The rear eye of a mower's deck-lift actuator, 24 mm wide, turns on a 10 mm pin between two of these, 28 mm apart; 600 are needed a year. The pin lies 183.5 mm above the centreline of a frame rail 50 mm deep: one part is welded to the rail's side, and the other is carried from it by a short 60 × 30 mm box tube, laid flat at the height of that centreline and closed at both ends by the pair. Together they take 3 kN along the rail, in either direction, and they must miss the actuator's gear housing, which is wider than the fork, begins 28 mm ahead of the pin and hangs to 69 mm below it.

Each lug is an upright lever that takes 1.5 kN at its pin. The bending grows toward the rail, so the outline widens from a 16 mm radius round the pin to 76 mm at the foot, 204 mm lower.

At the rail's top edge, 158 mm below the pin, a 4 mm plate is 67 mm wide there: 238 N m / 3,010 mm³ = 79 MPa, which S235 bears easily. The slender upper part serves the actuator: 69 mm below the pin the lug reaches only 24 mm forward, and passes the gear housing by 4 mm.

The foot overlaps the rail's side by 46 mm for the weld. A 10.2 mm hole takes the pin. A 16 mm hole opens into the box tube, which would otherwise be sealed during welding. The whole outline is flat, so it comes off the laser finished.

The part in build123d (millimetres):

```python
"""Ram lug."""

from functools import cache
from math import acos, atan2, cos, degrees, hypot, pi, radians, sin
from build123d import *

RAIL_Z = 380
LIFT_XS = (-490, -110)
ARM_LEAN = 15
RAM_R = 190
RAM_L = 350
CRANK_Y = 400
LUG_T = 4
RAM_SPACER_Z = RAIL_Z
PIN_D = 10
X = Vector(1, 0, 0)
CUT = Mode.SUBTRACT


def polar(radius, angle):
    return radius * cos(radians(angle)), radius * sin(radians(angle))


def wrap(wheels):
    """The way of a belt anticlockwise round wheels (x, y, r); r is negative where its back runs on the wheel.
    For each wheel: centre, radius, and the angles at which the belt meets and leaves it."""
    normals = [atan2(b[1] - a[1], b[0] - a[0]) - acos((a[2] - b[2]) / hypot(b[0] - a[0], b[1] - a[1])) for a, b in zip(wheels, wheels[1:] + wheels[:1])]
    way = []
    for k, (x, y, r) in enumerate(wheels):
        turn = (normals[k] - normals[k - 1]) % (2 * pi)
        way.append((Vector(x, y), r, degrees(normals[k - 1]), degrees(normals[k - 1] + turn - (2 * pi if r < 0 else 0))))
    return way


def tangent_outline(*circles):
    """The outline of a lever: its round ends (x, y, r), anticlockwise, joined by tangents."""
    way, edges = wrap(list(circles)), []
    for (centre, r, meets, leaves), (onward, r_next, _, _) in zip(way, way[1:] + way[:1]):
        edges.append(Edge.make_three_point_arc(*(centre + Vector(*polar(r, angle)) for angle in (meets, (meets + leaves) / 2, leaves))))
        edges.append(Edge.make_line(centre + Vector(*polar(r, leaves)), onward + Vector(*polar(r_next, leaves))))
    return Face(Wire(edges))


RAM_EYE = Vector(LIFT_XS[0], -CRANK_Y, RAIL_Z) + Vector(-sin(radians(ARM_LEAN)), 0, cos(radians(ARM_LEAN))) * RAM_R
RAM_FOOT = RAM_EYE + X * RAM_L


@cache
def make_ram_lug():
    """Two of these fork the actuator's eye; the origin is its pin. The large hole vents the spacer."""
    foot = RAIL_Z - 21 - RAM_FOOT.Z
    with BuildPart() as lug:
        with BuildSketch():
            add(tangent_outline((0, 0, 16), (-32, foot + 6, 6), (32, foot + 6, 6)))
            Circle(PIN_D / 2 + 0.1, mode=CUT)
            with Locations((0, RAM_SPACER_Z - RAM_FOOT.Z)):
                Circle(8, mode=CUT)
        extrude(amount=LUG_T / 2, both=True)
    return lug.part


result = make_ram_lug()
```
